A 17 kg brush unit hangs on a cleaning robot by two arms and comes off without tools. This is the left one.

Datum: the pivot pin's axis; x toward the brush, z up, depth inboard from the arm's inner face.
- Pivot pin 12 across at (0, 0); stop pin 12 across at (50, −32). Both are fixed to the frame, and the arm slides onto them in the −x direction.
- The arm swings 6 degrees each way, and the stop pin ends the swing.
- A sprung 8 mm pin at (38, 0) keeps the arm on at every angle.
- The brush unit's back is a plane at x 88: two M6 at z −36.5 and 21.5, depth 23.
- A height screw, M6, pushes up at x 57, depth 24, z about 60.
- Half the unit's weight, 85 N, acts at x 184.
- Always wet. 240 a year.

First the forces. The weight tips the unit forward, and the height screw holds it with 85 × 184/57 = 274 N. The pivot pin must then push the arm down with 189 N. So the hook's seat lies 1.5 mm below its way in, behind a short ramp, and the weight itself draws the arm home.

I cut the arm from 3 mm 304 sheet and bend two flanges inboard. The front one bolts to the brush unit. The top one carries a pressed-in M6 nut for the height screw. That force acts about 20 mm from the bend, 5.5 N m over a 93 mm root, or roughly 40 N/mm² on average.

The hook and the jaw for the stop pin both open to the rear, so one push engages them. The jaw is 22.5 mm high, which gives the 12 mm pin exactly 6 degrees each way. The sprung pin drops into a slot curved about the pivot, 9.4 mm wide and 2 degrees longer at each end than the swing.

CAD program (FreeCAD, mm):

```python
"""Left arm."""

import math
import FreeCAD as App
import Part
from FreeCAD import Vector

CLEAR = {3: 3.2, 4: 4.5, 5: 5.5, 6: 6.6, 8: 8.4}
CLINCH = {4: (5.4, 7.9, 2), 6: (8.7, 11, 4)}  # self-clinching nuts: hole, body, height
PLUNGER_HOLE = 9.4
WHEEL_D = 151
BELT_BACK = 2
PAD_H = 20
AXLE_Z = WHEEL_D / 2 + BELT_BACK + PAD_H
PIVOT = (440, 12)
LIMIT_PIN = (490, -20)
PLUNGER = (478, 12)
BRUSH_X = 624
BRUSH_D = 170
BRUSH_Z = BRUSH_D / 2
LIFT = 6  # degrees each way, 19 mm at the brush
BACK_U = -96
ARM_Y, ARM_T, ARM_TOP, ARM_LOW, PIN_D = 245, 3, 60, -58, 12  # top and low: from the pivot
ARM_SCREWS = (-12, 46)
ARM_SCREW_Y = 222
KNOB_X = 497
KNOB_Y = 221
HOOK_RAMP, HOOK_SEAT = 4, 1.5  # the unit's weight draws the hook home over this ramp
X = Vector(1, 0, 0)
Y = Vector(0, 1, 0)
Z = Vector(0, 0, 1)


def polar(start, length, heading):
    return start[0] + length * math.cos(math.radians(heading)), start[1] + length * math.sin(math.radians(heading))


def bend_radius(t):
    return t if t <= 2 else t + 1


def setback(t):
    """From the outer corner of a square bend to where its radius starts."""
    return bend_radius(t) + t


def line(a, b):
    """A line in the XZ plane."""
    return Part.LineSegment(Vector(a[0], 0, a[1]), Vector(b[0], 0, b[1])).toShape()


def arc(centre, radius, start, end):
    """An arc in the XZ plane, between two headings."""
    points = [polar(centre, radius, a) for a in (start, (start + end) / 2, end)]
    return Part.Arc(*[Vector(x, 0, z) for x, z in points]).toShape()


def outline(points):
    """The edges of a polygon in the XZ plane."""
    return [line(a, b) for a, b in zip(points, [*points[1:], points[0]])]


def both_sides(half):
    """A half outline and its mirror image in x."""
    return [*half, *[(-x, y) for x, y in half[::-1]]]


def prism(edges, low, high):
    """A profile in the XZ plane, extruded from y = low to y = high."""
    face = Part.Face(Part.Wire(edges))
    return face.translated(Y * low).extrude(Y * (high - low))


def bend(start, out, along, t):
    """A square bend towards -y, at the edge of the side that begins at start and faces out."""
    radius = bend_radius(t)
    centre = start - Y * radius

    def spot(r, angle):
        return centre + Y * (r * math.cos(math.radians(angle))) + out * (r * math.sin(math.radians(angle)))

    outer, inner = [[spot(r, a) for a in (0, 45, 90)] for r in (radius + t, radius)]
    section = Part.Wire([
        Part.Arc(*outer).toShape(),
        Part.LineSegment(outer[2], inner[2]).toShape(),
        Part.Arc(*inner[::-1]).toShape(),
        Part.LineSegment(inner[0], outer[0]).toShape(),
    ])
    return Part.Face(section).extrude(along)


def pierce(shape, place, d, way=Z, depth=6):
    return shape.cut(Part.makeCylinder(d / 2, 2 * depth, place - way * depth, way))


def from_pivot(point, turn=0):
    """Where a point of the rail lies on the arm when that is turned."""
    x, h = point[0] - PIVOT[0], point[1] - PIVOT[1]
    return polar((0, 0), math.hypot(x, h), math.degrees(math.atan2(h, x)) + turn)


t, back = ARM_T, setback(ARM_T)
front, top, rear = BRUSH_X + BACK_U - PIVOT[0] - back, ARM_TOP - back, -16
high, low = from_pivot(LIMIT_PIN, LIFT), from_pivot(LIMIT_PIN, -LIFT)
roof, sill, throat = high[1] + PIN_D / 2, low[1] - PIN_D / 2, high[0] + PIN_D / 2 + 0.5

# origin on the pivot, in the inner face
side = prism(outline([(rear, top), (rear, roof), (throat, roof), (throat, sill), (30, sill), (30, ARM_LOW), (front, ARM_LOW), (front, top)]), 0, t)  # the jaw takes the limit pin
corners = [e for e in side.Edges
           if abs(e.CenterOfMass.y - t / 2) < 0.1 and e.CenterOfMass.x < front - 1 and e.CenterOfMass.z < top - 1]
side = side.makeFillet(4, corners)

# seat of the pivot pin, and the hook's way in
r = (PIN_D + 0.5) / 2
seat, ramp = (0, 0), (-HOOK_RAMP, HOOK_SEAT)
slope = math.degrees(math.atan2(HOOK_SEAT, HOOK_RAMP))
knee = (-HOOK_RAMP - r * math.tan(math.radians(slope / 2)), HOOK_SEAT - r)
mouth = rear - 5
hook = [
    line((mouth, HOOK_SEAT + r), polar(ramp, r, 90)),
    arc(ramp, r, 90, 90 - slope),
    line(polar(ramp, r, 90 - slope), polar(seat, r, 90 - slope)),
    arc(seat, r, 90 - slope, -90 - slope),
    line(polar(seat, r, -90 - slope), knee),
    line(knee, (mouth, HOOK_SEAT - r)),
    line((mouth, HOOK_SEAT - r), (mouth, HOOK_SEAT + r)),
]
side = side.cut(prism(hook, -1, t + 1))

# flared mouth
flare = both_sides([(0.1, -PIN_D / 2 - 3), (7, -PIN_D / 2), (7, PIN_D / 2), (0.1, PIN_D / 2 + 3)])
side = side.cut(prism(outline([(rear + x, HOOK_SEAT + z) for x, z in flare]), -1, t + 1))

# plunger slot
reach, swing, r = PLUNGER[0] - PIVOT[0], LIFT + 2, PLUNGER_HOLE / 2
slot = [
    arc((0, 0), reach + r, -swing, swing),
    arc(from_pivot(PLUNGER, swing), r, swing, swing + 180),
    arc((0, 0), reach - r, swing, -swing),
    arc(from_pivot(PLUNGER, -swing), r, 180 - swing, 360 - swing),
]
side = side.cut(prism(slot, -1, t + 1))

# front flange
start = -bend_radius(t)
front_bend = bend(Vector(front, 0, -10 - 92 / 2), X, Z * 92, t)
flange = Part.makeBox(t, 31, 92, Vector(front + back - t, start - 31, -10 - 92 / 2))
flange = flange.makeFillet(4, [e for e in flange.Edges if e.Length < t + 0.1 and e.CenterOfMass.y < start - 30])

# shelf
width = front - rear - 4
top_bend = bend(Vector(rear, 0, top), Z, X * width, t)
points = [(0, 0), (width, 0), (width, 40), (width - 22, 36), (0, 11)]
points = [Vector(rear + x, start - y, ARM_TOP - t) for x, y in points]
shelf = Part.Face(Part.makePolygon([*points, points[0]])).extrude(Z * t)
corners = [e for e in shelf.Edges
           if abs(e.CenterOfMass.z - (ARM_TOP - t / 2)) < 0.1 and e.CenterOfMass.y < start - 1]
shelf = shelf.makeFillet(4, corners)

arm = side.multiFuse([front_bend, flange, top_bend, shelf]).removeSplitter()
for w in ARM_SCREWS:
    arm = pierce(arm, Vector(front + back, ARM_SCREW_Y - ARM_Y, BRUSH_Z + w - AXLE_Z - PIVOT[1]), CLEAR[6], X)
arm = pierce(arm, Vector(KNOB_X - PIVOT[0], KNOB_Y - ARM_Y, ARM_TOP), CLINCH[6][0])

result = arm
Part.show(result)
```
